- Guides the pull handle that unlocks a prosthetic knee, high on the outer wall of the socket.
- Datum: a flat pad on the socket; z outward, y up along the wall, mm.
- The pad holds two M3 threaded inserts at y = ±3.5. Button-head M3 × 10 screws with 5.7 mm heads are to hand.
- The handle's plate is 15 wide and lies from z = 0.25 to 5.25. It has a slot 7.5 wide and 21 long, with round ends, along y. Below the slot it carries a finger bar, which stands out to z = 9.25 and whose top rises to y = −10.5 at the end of the pull.
- The handle must slide by 7, stop at both ends and not lift off.
- Load: 100 N along y against a stop.
- Worn under trousers: smooth outside, no screw heads that catch.
- Sweat, and dry running.
- 300 a year.

One small piece can guide, stop and cover the handle. A key, 7 mm wide and 14 mm long, stands in the slot: 21 − 14 gives the 7 mm of travel, and its round ends are the stops. At 100 N an end bears on about 7 × 5 mm, or 3 MPa, which nylon takes easily.

The key is 5.5 mm high, so the plate keeps 0.25 mm of play under the cover and slides dry. The cover is 20 × 15 mm and 3 mm thick. It reaches 3.75 mm past the slot on each side, so the handle can't lift off, and it ends at y = −10, 0.5 mm short of the raised finger bar. Its outer edge has a 1.5 mm radius, and both screw heads sink into it.

Both screws pass through the key and clamp it to the pad, which leaves the handle free. PA12, printed in nylon powder, needs no mould for a few hundred pieces a year, and tumbling smooths the sliding faces.

The model, in FreeCAD:

```python
"""Release base. A key for the grip to slide on, under a cover."""

import FreeCAD as App
import Part
from FreeCAD import Vector

release_w, release_l, release_t, release_cover = 15, 20, 5.5, 3
release_key_w = 7
release_pitch = 7
release_screws = [(0, -release_pitch / 2), (0, release_pitch / 2)]


def slot(pitch, width, z, height):
    """A slot along y, pitch between its end centres, standing on z."""
    r, c = width / 2, pitch / 2
    a, b = Vector(r, c, z), Vector(-r, c, z)
    d, e = Vector(-r, -c, z), Vector(r, -c, z)
    wire = Part.Wire([
        Part.Arc(a, Vector(0, c + r, z), b).toShape(),
        Part.LineSegment(b, d).toShape(),
        Part.Arc(d, Vector(0, -c - r, z), e).toShape(),
        Part.LineSegment(e, a).toShape(),
    ])
    return Part.Face(wire).extrude(Vector(0, 0, height))


top = release_t + release_cover

cover = slot(release_l - release_w, release_w, release_t, release_cover)
cover = cover.makeFillet(1.5, [e for e in cover.Edges if e.BoundBox.ZMin > top - 0.01])
key = slot(release_pitch, release_key_w, 0, release_t)
part = cover.fuse(key).removeSplitter()

cuts = []
for x, y in release_screws:
    cuts.append(Part.makeCylinder(1.7, top + 2, Vector(x, y, -1)))
    cuts.append(Part.makeCylinder(3.1, release_cover, Vector(x, y, release_t + 0.8)))

result = part.cut(cuts)
Part.show(result)
```
